Two half-round aluminium bands clamp a rubber bellows, and a screw at each joint draws their ends together. What is wanted is the block on each band end that takes this screw. The band is 20 mm high and 3.04 mm thick, with an outer radius of 257 mm; its end stops 1.1 mm short of the joint plane. An M5 socket screw, 40 mm long with an 8.5 mm head, runs square to that plane through both blocks into a lock nut, and pulls with 2 kN. The blocks should meet on the plane when the clamp is tight, so that nobody can overtighten it. Spray reaches them. One product has two such clamps with two joints each, which makes 320 blocks a year.

At 320 a year the block should cost a saw cut and a hole. I use 12.7 mm square bar in 6061, which welds to the band and fits within its 20 mm height. The flat end gives the 8.5 mm screw head a full seat.

Each block is 16 mm long. Two make 32 mm, which leaves 8 mm of the screw for the lock nut. A 5.5 mm hole runs through the middle, with 3.6 mm of metal beside it. The net section carries 2000 / (12.7² - 23.8) = 15 MPa.

The screw line lies about 8 mm outside the middle of the band, so the weld also takes 2 kN × 8 mm = 16 N m. About 15 mm of the block's length lies on the band to carry it. The remaining 1.1 mm stands past the band's end, so the blocks meet first and set the squeeze.

The model, in CadQuery:

```python
"""Band lug. Its screw runs along z."""

import cadquery as cq

CLEAR = {3: 3.4, 4: 4.5, 5: 5.5, 6: 6.6, 8: 9}
BAND_LUG, BAND_LUG_L = 12.7, 16  # two screws draw each band's halves together until their lugs meet: 2 kN in the band, 0.4 MPa on the cuff all round

result = (
    cq.Workplane("XY")
    .rect(BAND_LUG, BAND_LUG)
    .circle(CLEAR[5] / 2)
    .extrude(BAND_LUG_L)
)
```
